A motion simulator's yoke turns on a slewing ring with internal teeth. This pinion sits on the gearbox shaft and drives the ring. Heights are from the shaft's shoulder, upward.

- Shaft: 30 mm diameter, ends at 52 mm, M10 thread in its end. Key 8 × 7 × 45, standing 3 mm proud.
- Ring: module 4, 80 teeth, 20° pressure angle, profile shift 0.5, teeth from 32.5 to 70.5 mm. Centre distance 128 mm.
- A turning flange covers everything at 70.5 mm.
- The shaft end takes a washer 40 mm across and 6.35 mm thick, under an M10 button head 5.5 mm high.
- The pinion enters from below through a 132 mm hole.
- Reduction 5:1. Peak 1,350 N m at the ring, both directions, frequent reversals; 75 rpm.
- 12 a year.

Five to one on 80 teeth means 16 teeth, and the ring's 0.5 shift is matched so that the centres stay at 128 mm and the roots aren't undercut. Peak torque here is 270 N m, or 8.4 kN at the 32 mm pitch radius. With stops and reversals that calls for 42CrMo4, hobbed and induction hardened, with the bore ground afterwards.

A bore of 30 mm, the same as the shaft, isn't good enough: the key alone would take 18 kN at peak, on one flank and then the other, and hammer itself loose. So the bore is 29.97 mm, and is ground to 0.03 mm less than the shaft's measured diameter. Warmed to 150 °C it grows by 0.045 mm and the pinion slips on. Once cold it grips with about 70 N/mm² on 4,350 mm², keyway deducted. At a friction of 0.12 that holds about 550 N m, twice the 270 N m at peak.

The teeth run from 28 to 68 mm, which covers 35.5 mm of the ring's 38 and stays 2.5 mm under the flange. A washer and screw on top of a 68 mm pinion would reach 80 mm and hit that flange. So they sit in a recess 42 mm wide and 15 mm deep. Its floor is at 53 mm, 1 mm past the shaft's end, so the screw clamps the pinion and not the shaft. The broached keyway leaves just over 10 mm of steel below the tooth roots. The thinnest place is round the recess, where 8 mm is left under the top 15 mm of the teeth, a little less than the 9 mm height of a tooth.

The model, in build123d:

```python
"""Yaw pinion."""

import math
from collections import namedtuple
from build123d import *

Gear = namedtuple("Gear", "module teeth shift backlash")
Key = namedtuple("Key", "w h length seat hub")  # DIN 6885 A; seat, hub: depth of the keyway in each
Gearbox = namedtuple("Gearbox", "ratio width depth back reach motor_at spigot circle screws screw shaft collar end key tap motor")
YAW_PINION = Gear(4, 16, 0.5, 0.1)
YAW_BOX = Gearbox(20, 140, 190, 70, 160, 105, 95, 115, 4, 8, 30, 6, 58, Key(8, 7, 45, 4, 3.3), 10, 200)
YAW_PINION_L, YAW_FACE, YAW_HUB_D, YAW_RECESS_D, YAW_RECESS = 68, 40, 54, 42, 15
YAW_BORE = YAW_BOX.shaft - 0.03  # shrunk on, so that the key doesn't hammer
UP = Vector(0, 0, 1)


def at_angle(r, angle, at=(0, 0)):
    return at[0] + r * math.cos(math.radians(angle)), at[1] + r * math.sin(math.radians(angle))


def outline(points, r=0, plane=Plane.XY):
    with BuildSketch(plane) as sketch:
        Polygon(*points, align=None)
        if r:
            fillet(sketch.vertices(), r)
    return sketch.sketch


def profile(points):
    """Half a section (radius, z), to be revolved about z."""
    return outline(points, plane=Plane.XZ)


def drill(places, d, depth=None, frame=Location()):
    """Holes in the piece at hand, depth to either side of each place; frame is where that piece stands."""
    with Locations(*[frame.inverse() * place if isinstance(place, Location) else Pos(*place) for place in places]):
        Cylinder(d / 2, 2 * (depth or 60), mode=Mode.SUBTRACT)


def involute(gear, z=0, tip=1, root=1.25):
    """The outline of a spur gear with a tooth on +x; tip and root in modules."""
    angle, pitch = math.radians(20), gear.module * gear.teeth / 2
    base, inv = pitch * math.cos(angle), lambda a: math.tan(a) - a
    top, low = pitch + gear.module * (gear.shift + tip), pitch + gear.module * (gear.shift - root)
    half = lambda r: math.degrees((math.pi / 2 + 2 * gear.shift * math.tan(angle)) / gear.teeth - gear.backlash / (2 * pitch) + inv(angle) - inv(math.acos(min(1, base / r))))
    radii, step, edges = [low + (top - low) * k for k in (0, 0.18, 0.4, 0.7, 1)], 360 / gear.teeth, []
    for k in range(gear.teeth):
        run = [*[(r, -half(r)) for r in radii], (top, 0), *[(r, half(r)) for r in radii[::-1]], (low, step / 2), (low, step - half(low))]
        run = [Vector(*at_angle(r, a + k * step), z) for r, a in run]
        edges += [Edge.make_three_point_arc(*run[i:i + 3]) for i in range(0, len(run) - 1, 2)]
    return Face(Wire(edges))


def keyway(bore, key):
    """Broaches a keyway on +x through the hub at hand."""
    with Locations(((bore / 2 + key.hub) / 2, 0, 0)):
        Box(bore / 2 + key.hub, key.w, 400, mode=Mode.SUBTRACT)


r = YAW_BORE / 2
with BuildPart() as part:
    revolve(profile([(0, 0), (YAW_HUB_D / 2, 0), (YAW_HUB_D / 2, YAW_PINION_L), (0, YAW_PINION_L)]))
    extrude(involute(YAW_PINION, YAW_PINION_L - YAW_FACE), YAW_FACE, dir=UP)
    revolve(profile([(0, 0), (r + 1, 0), (r, 1), (r, YAW_PINION_L), (0, YAW_PINION_L)]), mode=Mode.SUBTRACT)
    drill([(0, 0, YAW_PINION_L)], YAW_RECESS_D, YAW_RECESS)
    keyway(YAW_BOX.shaft, YAW_BOX.key)

result = part.part
```
